The moving table of an air slide rides on two 12 mm shafts and is pulled by a magnet cartridge around a central tube. Heights are from the bed. The shafts lie 13 high and 26 either side of centre, in bushes 16 mm outside and 12 long. The tube's axis is 21 high. The cartridge, 27.2 mm across and 48.8 long, must float 0.4 mm sideways; 2 mm washers and 30 mm bore circlips retain it. Stops strike at +26, 29 high, on bumpers 10 mm across and 10 long. A 4 x 3 mm switch magnet faces the -26 side, 19 high. Tooling uses four M5 threads, 30 along by 50 across. The load is 7 kg, centred up to 45 mm above the table, with 1,300 N at each stop. Table height is limited to 45 mm and length to 62 mm. Output is 3,000 a year.

Light weight and three parallel bores decide this block. It is 6061-T6, sawn from an extruded section that already has the main holes and outer shape. The table is milled first; then the bores are cut from it in one setting, and the block is anodised. The die makes the holes 14 and 26 mm, which leaves 1 mm all round to cut; at the finished 16 and 28 mm there would be nothing to bore.

A length of 60 mm puts the bush centres 48 mm apart to resist the tipping blow at a stop. Each pair of bushes shares one straight 16 mm bore, so they line up. The central bore is 28 mm, which gives the cartridge its 0.4 mm of float. Its ends open to 30 mm for washers and circlips. Above the circlip groove 3.3 mm of metal remains under the 40 mm high table.

The bumper pockets are 10 mm deep and end 2.5 mm short of the M5 table threads. Just under 1 mm of wall is left between each pocket and the T-slot in the side.

The part in CadQuery (millimetres):

```python
"""Carriage block."""

import math
import cadquery as cq

TUBE_Z = 21  # above the mounting face
SHAFT_Y = 26  # hollow shaft on the near side, solid shaft on the far side
SHAFT_Z = 13
STOP_Z = 29
BLOCK_L = 60
LEAD_IN = 0.5
SMALL_CHAMFER = 0.3
EDGE_R = 0.4  # corners of the extruded sections
FACING_STOCK = 0.5  # on the extruded table, which is milled flat before the bores are cut from it
DRILL_POINT = 140
PITCH = {2.5: 0.45, 3: 0.5, 4: 0.7, 5: 0.8, 6: 1, 8: 1}  # metric coarse, and M8 x 1
BLOCK_W = 72
BLOCK_BOTTOM = 2
BLOCK_TOP = 40
TOP_CHAMFER = 5.5
BOTTOM_CHAMFER = 6
TOP_GROOVE = (6.5, 16, 1)  # from and to the middle, depth
BOTTOM_GROOVE = (7, 20, 2.5)
SLOT_Z = 25  # T-slot in each side
SLOT_MOUTH = 3.2
SLOT_W = 6
SLOT_LIP = 1.4
SLOT_DEPTH = 4.2
TABLE_THREAD = 5
TABLE_PATTERN = (30, 50)
TABLE_THREAD_DEPTH = 8
TABLE_DRILL_DEPTH = 10.5
BUSH_D = 16  # sintered bronze, pressed flush into each end of one H7 bore; grease lies between the two
CENTRE_BORE_D = 28
SPACER_SEAT_D = 30
CLIP_GROOVE_D = 31.4  # DIN 472 for a bore of 30
CLIP_GROOVE_W = 1.3
CLIP_EDGE = 2.1
SPACER_T = 2  # +-0.02, ground on both faces
SPACER_PLAY = 0.1  # so that the circlip always finds its groove
SPACER_SEAT_DEPTH = CLIP_EDGE + CLIP_GROOVE_W + SPACER_PLAY + SPACER_T
SWITCH_MAGNET_D = 4
SWITCH_MAGNET_Z = 19
SWITCH_POCKET_D = SWITCH_MAGNET_D + 0.2
SWITCH_POCKET_DEPTH = 2
BUMPER_POCKET_D = 10
BUMPER_L = 10
SIDES = (-1, 1)


def point_length(d):
    return d / 2 / math.tan(math.radians(DRILL_POINT / 2))


def core(thread):
    """The tap drill."""
    return round(thread - PITCH[thread], 1)


def tapped(thread, depth, drill_depth):
    """The space of a tapped hole, down from the origin."""
    drill = core(thread)
    return (
        cq.Workplane("XZ")
        .polyline([
            (0, 0), (thread / 2, 0), (thread / 2, -depth), (drill / 2, -depth),
            (drill / 2, -drill_depth), (0, -drill_depth - point_length(drill)),
        ])
        .close()
        .revolve(360, (0, 0), (0, 1))
    )


def centre_bore():
    """The space of the tube bore from the middle to the +x end, with spacer seat and circlip groove."""
    end = BLOCK_L / 2
    seat = end - SPACER_SEAT_DEPTH
    clip = end - CLIP_EDGE
    bore_r, seat_r, clip_r = CENTRE_BORE_D / 2, SPACER_SEAT_D / 2, CLIP_GROOVE_D / 2
    return (
        cq.Workplane("XY", origin=(0, 0, TUBE_Z))
        .polyline([
            (0, 0), (0, bore_r), (seat - SMALL_CHAMFER, bore_r), (seat, bore_r + SMALL_CHAMFER),
            (seat, seat_r), (clip - CLIP_GROOVE_W, seat_r), (clip - CLIP_GROOVE_W, clip_r),
            (clip, clip_r), (clip, seat_r), (end - SMALL_CHAMFER, seat_r),
            (end, seat_r + SMALL_CHAMFER), (end, 0),
        ])
        .close()
        .revolve(360, (0, 0), (1, 0))
    )


def block_section():
    """The extruded section of the carriage, with stock on its table."""
    side, high = BLOCK_W / 2, BLOCK_TOP + FACING_STOCK
    top_from, top_to, top_depth = TOP_GROOVE
    low_from, low_to, low_depth = BOTTOM_GROOVE
    slot = [(side, SLOT_MOUTH / 2), (side - SLOT_LIP, SLOT_MOUTH / 2), (side - SLOT_LIP, SLOT_W / 2), (side - SLOT_DEPTH, SLOT_W / 2)]
    half = [(top_from - FACING_STOCK, high), (top_from + top_depth, BLOCK_TOP - top_depth), (top_to - top_depth, BLOCK_TOP - top_depth), (top_to + FACING_STOCK, high),
            (side - TOP_CHAMFER - FACING_STOCK, high), (side, BLOCK_TOP - TOP_CHAMFER),
            *[(y, SLOT_Z + z) for y, z in slot], *[(y, SLOT_Z - z) for y, z in reversed(slot)],
            (side, BLOCK_BOTTOM + BOTTOM_CHAMFER), (side - BOTTOM_CHAMFER, BLOCK_BOTTOM),
            (low_to, BLOCK_BOTTOM), (low_to - low_depth, BLOCK_BOTTOM + low_depth), (low_from + low_depth, BLOCK_BOTTOM + low_depth), (low_from, BLOCK_BOTTOM)]
    outline = [*half, *[(-y, z) for y, z in reversed(half)], half[0]]
    return cq.Sketch().polygon(outline).vertices().fillet(EDGE_R).reset()


block = cq.Workplane("YZ").placeSketch(block_section()).extrude(BLOCK_L / 2, both=True)

# mill the table flat
block = block.cut(
    cq.Workplane("XY", origin=(0, 0, BLOCK_TOP))
    .box(2 * BLOCK_L, 2 * BLOCK_W, 2 * FACING_STOCK, centered=(True, True, False))
)

# tube bore
bore = centre_bore()
block = block.cut(bore).cut(bore.mirror("YZ"))

# shaft bores and bumper pocket, from each end
for end in (">X", "<X"):
    block = (
        block.faces(end).workplane(origin=(0, 0, SHAFT_Z))
        .pushPoints([(s * SHAFT_Y, 0) for s in SIDES])
        .cskHole(BUSH_D, BUSH_D + 2 * LEAD_IN, 90, depth=BLOCK_L / 2)
    )
    block = (
        block.faces(end).workplane(origin=(0, SHAFT_Y, STOP_Z))
        .cskHole(BUMPER_POCKET_D, BUMPER_POCKET_D + 2 * SMALL_CHAMFER, 90, depth=BUMPER_L)
    )

# table threads
thread = tapped(TABLE_THREAD, TABLE_THREAD_DEPTH, TABLE_DRILL_DEPTH).val()
block = block.cut(
    cq.Workplane("XY", origin=(0, 0, BLOCK_TOP))
    .rarray(*TABLE_PATTERN, 2, 2)
    .eachpoint(lambda loc: thread.moved(loc))
)

# switch magnet pocket
block = block.cut(
    cq.Workplane("XZ", origin=(0, -BLOCK_W / 2, SWITCH_MAGNET_Z))
    .circle(SWITCH_POCKET_D / 2)
    .extrude(-SWITCH_POCKET_DEPTH)
)
block = block.faces("<Y").edges("%CIRCLE").chamfer(SMALL_CHAMFER)

result = block
```
